- The job: hold a drone's cargo hatch and avionics hatch from above, and tie walls, frames and nose gear together.
- Datum: x from the nose, y from the centreline. Underside at z = 224.
- Cargo: 5 kg, up to 4 g. The tub's top is 200 x 230, at x = 360 to 560. It slides 20 aft, then drops.
- M4 cargo screws: (400, ±138.5), (560, ±138.5), (470, −138.5).
- M4 avionics screws: (230, ±209), (327, ±209), (217, ±25), (338, 0). Electronics stand up between x = 217 and 340, |y| = 38 to 198.
- Bay walls, 2 mm, at y = ±150. Frames, 3 mm, at x = 348 and 601. The nose frame's rear face, at x = 209, is glued to the floor's front edge. Lower longerons inside |y| = 225.5, 6 wide.
- Nose gear cheeks, 3 mm, at y = ±35. A strut 32 across passes at x = 218 to 252. Leads cross at x = 314 to 328.
- Satellite receiver, 46 across, at (378, 190), two M3 screws 30 apart in x.
- 200 a year.

Cargo at 4 g pulls down with 196 N. The tub's middle, at x = 460, lies nearer the front pair of the four carrying screws, so each of those takes about 61 N and each rear one 37 N. I do not want that load to bend a thin plate, so the bay walls stand on the floor with 20 mm tenons at x = 400 and 560, only 11.5 mm from the screws. That lets me use 3 mm birch plywood, laser-cut in one piece.

The cargo opening is 226 x 242 mm, from x = 363 to 589. At rest the tub's rim overlaps the front edge by 3 mm; slid 20 mm aft, it clears at both ends.

Forward of the bay the plate widens to the longerons, with a large opening on each side for the electronics. Behind x = 357 it narrows to ±162, apart from a shelf on the right for the satellite receiver. The strut's slot is 34 mm wide where it opens at the front edge, and widens to 60 mm behind x = 227.

The M4 screws' holes are 5.5 mm, for tee nuts bonded in from above, since plywood this thin holds no thread. Two tab slots at each of the frames at x = 348 and 601 locate the plate.

CAD program (CadQuery, mm):

```python
"""Floor. Its underside is drawn on z = 0, which is z = 224 in the aircraft; x and y are the aircraft's."""

import cadquery as cq

PLY = 3
THIN_PLY = 2
SKIN_PLY = 1.5
PLAY = 0.1  # on each side of a tab, sleeve or insert, for the glue
CLEAR = {3: 3.4, 4: 4.5, 5: 5.5, 6: 6.1}  # screw holes; the M6 is an axle and fits closely
HALF_WIDTH = 227
INSIDE = HALF_WIDTH - SKIN_PLY
FRAME_X = [206, 348, 601, 890, 923]  # front faces; the last two are the main gear's beams
WALL_Y = 150
CHEEK_Y = 35
WALL_T = THIN_PLY  # bay walls, pack ribs, pylon webs and deck stringers
LONGERON = 6
WINDOW_R = 7
TAB = 20
LEAD_NOTCH = (314, 328)
FLOOR_TAB_Y, FLOOR_END, FLOOR_HALF = 60, 620, 162
CARGO = (363, 589, 121)  # from, to and half width
CARGO_SCREWS = [(x, y) for x in (400, 560) for y in (-138.5, 138.5)] + [(470, -138.5)]  # four in keyholes, and the lock screw
AVIONICS = (217, 340, 198)
AVIONICS_SCREWS = [(x, y) for x in (230, 327) for y in (-209, 209)] + [(217, -25), (217, 25), (338, 0)]
FLOOR_TENONS = [x for x, _ in CARGO_SCREWS[:4:2]]  # the bay walls take the load beside each screw
GEAR_WINDOW, STRUT_SLOT = (227, 328, 30), (254, 17)  # under the nose gear's box: from, to and half width
SATELLITE_X, SATELLITE_Y = 378, 190
SATELLITE_L, SATELLITE_PITCH = 46, 30
TEE_NUTS = {4: (15, 5.5), 5: (17, 6.5)}
SIDES = (-1, 1)


def plate(x0, x1, y0, y1, r=0):
    """A piece of the floor's thickness between these limits, with its corners rounded to r."""
    body = (
        cq.Workplane("XY")
        .box(abs(x1 - x0), abs(y1 - y0), PLY, centered=(True, True, False))
        .translate(((x0 + x1) / 2, (y0 + y1) / 2, 0))
    )
    return body.edges("|Z").fillet(r) if r else body


floor = (
    plate(FRAME_X[0] + PLY, FRAME_X[1] + 3 * PLY, LONGERON - INSIDE, INSIDE - LONGERON)
    .union(plate(FRAME_X[1], FLOOR_END, -FLOOR_HALF, FLOOR_HALF))
    .union(plate(FRAME_X[1], SATELLITE_X + SATELLITE_L / 2, 0, INSIDE - LONGERON))
)

# windows and notches
floor = (
    floor
    .cut(plate(*CARGO[:2], -CARGO[2], CARGO[2], WINDOW_R))
    .cut(plate(*GEAR_WINDOW[:2], -GEAR_WINDOW[2], GEAR_WINDOW[2], WINDOW_R))
    .cut(plate(FRAME_X[0], STRUT_SLOT[0], -STRUT_SLOT[1], STRUT_SLOT[1]))
    .cut(plate(*LEAD_NOTCH, -2 * CHEEK_Y, 2 * CHEEK_Y))
)
for side in SIDES:
    floor = floor.cut(plate(*AVIONICS[:2], side * (CHEEK_Y + PLY), side * AVIONICS[2], 2))

# screw holes
floor = (
    floor
    .pushPoints([(SATELLITE_X + side * SATELLITE_PITCH / 2, SATELLITE_Y) for side in SIDES])
    .circle(CLEAR[3] / 2)
    .cutBlind(PLY)
    .pushPoints(CARGO_SCREWS + AVIONICS_SCREWS)
    .circle(TEE_NUTS[4][1] / 2)
    .cutBlind(PLY)
)

# openings for the tabs of the frames and the bay walls
floor = (
    floor
    .pushPoints([(x + PLY / 2, side * (FLOOR_TAB_Y + TAB / 2)) for x in FRAME_X[1:3] for side in SIDES])
    .rect(PLY + 2 * PLAY, TAB + 2 * PLAY)
    .cutBlind(PLY)
    .pushPoints([(x, side * WALL_Y) for x in FLOOR_TENONS for side in SIDES])
    .rect(TAB + 2 * PLAY, WALL_T + 2 * PLAY)
    .cutBlind(PLY)
)

result = floor
```
